- Leads four wires through a robot joint's hollow motor shaft, and carries the output's angle to an encoder at the back.
- Datum: the joint's output face, z = 0.
- Front: a hub with an Ø7.975 bore, ending at z = 7.5. A wire bush fills that bore up to z = 3.
- The motor shaft round it has an Ø10 bore from z = 13 to 83. Screw heads turning with the shaft come within 4.8 mm of the axis, at both ends. Speed is up to 4,000 rpm.
- Back: an encoder ring with an Ø8.02 bore stands from z = 88.5 to 96, held by set screws. An 8 × 14 × 4 mm ball bearing follows, up to z = 100.
- The wires, a loose bundle about 2.8 mm across, need room to slide and twist.
- Load: 10 N along the axis.
- Quantity: 9,000 yearly.

Space decides the diameter. The turning screw heads leave a radius of 4.8 mm, so the tube is Ø9 and clears them by 0.3 mm, and the shaft's bore by 0.5 mm. A 6.2 mm bore leaves the wires more than twice their bundle's width and still gives a 1.4 mm wall.

Drawn 6061-T6 tube has nearly this form already; only the ends are turned. Both step down to Ø8.005. At the front that is a 0.03 mm press in the hub, with the shoulder at z = 7.5 as its stop. At the back the same size slides into the encoder ring and is a light press in the bearing.

The rear shoulder at z = 88.5 sets the encoder ring's height, so nothing needs adjusting there. The tube is 96.8 mm long, and held at both ends. The bore's edges are chamfered 0.2 mm.

The model, in CadQuery:

```python
"""Small wire tube."""

import cadquery as cq

WRIST_OFFSET = 102.5
BEARING_PRESS = 0.01


class SMALL:
    rim = 48
    span = WRIST_OFFSET
    recess = 5
    tube_d = 9
    tube_bore = 6.2
    tube_neck = (12, 7.5)

    class tail:
        journal_d = 8
        bearing_width = 4

    deck = 22


HUB_BOSS = 1
RING_HEIGHT = 4
RING_HUB = 3.5
OUTPUT_RING = 7
TAIL_SEAT = OUTPUT_RING + RING_HEIGHT + RING_HUB
SMALL.seat = SMALL.rim - SMALL.recess  # barrel axis to the port's seat
SMALL.face = SMALL.seat - SMALL.span  # z of the output flange's face
SMALL.bush_length = SMALL.tail.journal_d / 2
SMALL.tube_seat_d = SMALL.tail.journal_d + BEARING_PRESS / 2


def half_section(points):
    """The (r, z) outline of a round piece, ready to revolve."""
    return cq.Workplane("XZ").polyline(points).close()


def wire_tube_outline(s):
    """From the output flange's face. One shoulder stops on the hub, and the encoder's ring stands on the other."""
    bore, seat, r = s.tube_bore / 2, s.tube_seat_d / 2, s.tube_d / 2
    foot, hub, deck = s.bush_length - HUB_BOSS + 0.2, s.tube_neck[1], s.deck - s.face
    top = deck + TAIL_SEAT + s.tail.bearing_width
    return [(bore + 0.2, foot), (seat - 0.3, foot), (seat, foot + 0.3), (seat, hub), (r, hub), (r, deck + OUTPUT_RING), (seat, deck + OUTPUT_RING),
            (seat, top - 0.3), (seat - 0.3, top), (bore + 0.2, top), (bore, top - 0.2), (bore, foot + 0.2)]


s = SMALL

result = half_section(wire_tube_outline(s)).revolve(360, (0, 0, 0), (0, 1, 0))
```
